Bending the elbow of an arm prosthesis must draw a cord by a steady amount for each degree. This part leads that cord, a 1.2 mm polyethylene braid, round the elbow's axis with its centre line at a radius of 11 mm. It turns on a fixed stainless journal of 10 mm, in a slot of a nylon ear that is 3.4 mm wide and gives 12.5 mm of radius. The cord laps it by 9° with the arm straight and by 119° at full bend, where it pulls with up to 192 N; with the arm straight it may hang slack and must not fall in beside the part. No grease is allowed near the sleeve, and sweat gets in. 300 a year.

At full bend the journal carries 2 × 192 N × sin 59.5° = 331 N. Spread over 10 × 3 mm that is 11 MPa, which acetal takes at an elbow's slow speed, dry on stainless steel. At 300 a year it is turned from bar, with rim, groove and bore in one chucking.

The width is 3 mm, so only 0.2 mm stays open on each side of the slot, far less than the 1.2 mm cord. The rim has a radius of 12.2 mm. The groove's floor at 10.4 mm puts the cord's centre at 11 mm. The groove is 1.8 mm deep, one and a half cords, so the cord lies 0.6 mm below the rim. It widens from 1.5 mm at the floor to 2.4 mm at the rim, which guides a slack cord back in.

The 10.2 mm bore leaves 0.2 mm of play, so the wheel idles freely.

CAD program (FreeCAD, mm):

```python
"""Cord sheave. An idler that the cord laps behind the pivot."""

import FreeCAD as App
import Part
from FreeCAD import Vector

CORD_D = 1.2
CORD_R = 11
SHEAVE_R = 12.2
SHEAVE_T = 3
SHEAVE_BORE = 10.2
SHEAVE_GROOVE = (1.5, 2.4)


def round_piece(profile):
    """A solid of revolution about Z inside a profile of (radius, height)."""
    points = [Vector(r, 0, z) for r, z in profile]
    face = Part.Face(Part.makePolygon(points + points[:1]))
    return face.revolve(Vector(0, 0, 0), Vector(0, 0, 1), 360)


half = [
    (CORD_R - CORD_D / 2, SHEAVE_GROOVE[0] / 2),
    (SHEAVE_R, SHEAVE_GROOVE[1] / 2),
    (SHEAVE_R, SHEAVE_T / 2),
    (SHEAVE_BORE / 2, SHEAVE_T / 2),
]
sheave = round_piece([*((r, -z) for r, z in half[::-1]), *half])

result = sheave
Part.show(result)
```
